In a motor's start switch, two opposed levers spin with the shaft. Near 900 rpm they swing out and draw a sleeve 6 mm toward the rotor, which opens the contacts. 40,000 levers a year.
- Datum: the shaft's axis and the plane of the pivots. Forward is toward the rotor.
- Pivot: a 3 mm pin, 18 mm off the axis, through a body 30.4 mm wide. The pin has 35.4 mm between head and clip.
- Sleeve: a notch on each side, at rest 5.7 to 11 mm behind the pivot. The lever works in both, 7 mm off the axis.
- Rest stop: the body's plate, 28 mm off the axis, 7 to 9.5 mm forward.
- Two springs, 47 mm apart and 9.5 mm forward, pull it inward with 4.3 N each. The sleeve helps it outward by 8 N mm.
- Room: 50 mm around the axis and 23 mm forward, also when swung out. The shaft is 22 mm across.
- Warm, dry air inside the motor.

The lever must let go when its own pull beats the springs: 2 × 4.3 × 9.5 − 8 = 74 N mm. Its pull grows with mass, distance from the shaft and distance forward of the pivot. So the metal goes far forward: a web 54 mm wide, folded inward at its front end, 20 mm from the pivot. I work that out as 8.4 kg mm², and 8.4 × 94² / 1,000 = 74 N mm at 900 rpm.

One blank of 1.9 mm DC01 gives the weight, both cheeks, pin eyes and spring holes, folded on a multi-slide and plated. The folds have 1.5 mm inside radius, so the steel doesn't crack.

The cheeks stand 31 mm apart and straddle the body. Each ends in a round nose of 2.5 mm radius, 11 mm nearer the axis than the pivot. A swing of 27° moves the noses 6 mm. With one on each side, the sleeve is drawn straight.

The web lies flat on the body's plate at rest. The 3.2 mm eyes turn freely on the pin.

The part in build123d (millimetres):

```python
"""Flyweight."""

from build123d import *

PIVOT_Y = 18
PIN_D = 3
PIN_EYE = PIN_D + 0.2
NOSE_Y, NOSE_AFT, NOSE_R, EYE_R = 7, 8.5, 2.5, 4.5
LEVER_T, LEVER_BEND, CHEEK_X, WEB_Y, WEIGHT_X, WEIGHT_Y, WEIGHT_FROM, WEIGHT_TO = 1.9, 1.5, 15.5, 28, 27, 14, -6.5, -20
HOOK_X, HOOK_AFT, HOOK_HOLE = 23.5, -9.5, 2
WAIST_X, WEB_FOOT = CHEEK_X - 3, WEB_Y - 3


def outline(*corners):
    """A face through corners (x, y); a third number rounds that corner."""
    face = Face(Wire.make_polygon([c[:2] for c in corners]))
    for x, y, radius in (c for c in corners if len(c) == 3):
        face = face.fillet_2d(radius, [face.vertices().sort_by_distance((x, y, 0))[0]])
    return face if face.normal_at().Z > 0 else -face


CHEEK = [(PIVOT_Y - EYE_R, -EYE_R, 3), (NOSE_Y + 3, NOSE_AFT - NOSE_R, 2), (NOSE_Y - NOSE_R, NOSE_AFT - NOSE_R, NOSE_R - 0.05),
         (NOSE_Y - NOSE_R, NOSE_AFT + 2 * NOSE_R, NOSE_R - 0.05), (PIVOT_Y - 2, EYE_R, 3), (PIVOT_Y + 2, EYE_R, 2)]

t, r, top, foot = LEVER_T, LEVER_BEND, WEB_Y + LEVER_T, WEB_FOOT
with BuildPart() as lever:
    channel = outline((0, WEB_Y), (CHEEK_X, WEB_Y, r), (CHEEK_X, foot), (CHEEK_X + t, foot), (CHEEK_X + t, top, r + t), (0, top))
    extrude(Pos(0, 0, -EYE_R) * channel, EYE_R)
    extrude(Plane.YZ.offset(CHEEK_X) * outline((foot, -EYE_R), *CHEEK, (foot, 0)), t, dir=(1, 0, 0))
    extrude(Plane.YZ * outline((WEB_Y, 0), (top, 0), (top, WEIGHT_FROM), (WEB_Y, WEIGHT_FROM)), WAIST_X)
    weight = outline((WEB_Y, WEIGHT_FROM), (top, WEIGHT_FROM), (top, WEIGHT_TO, r + t), (WEIGHT_Y, WEIGHT_TO), (WEIGHT_Y, WEIGHT_TO + t), (WEB_Y, WEIGHT_TO + t, r))
    extrude(Plane.YZ * weight, WEIGHT_X)
    with Locations(Pos(CHEEK_X, PIVOT_Y) * Rot(0, 90, 0)):
        Hole(PIN_EYE / 2, 2 * t)
    with Locations(Pos(HOOK_X, WEB_Y, HOOK_AFT) * Rot(90, 0, 0)):
        Hole(HOOK_HOLE / 2, 2 * t)
    mirror(about=Plane.YZ)

result = lever.part
```
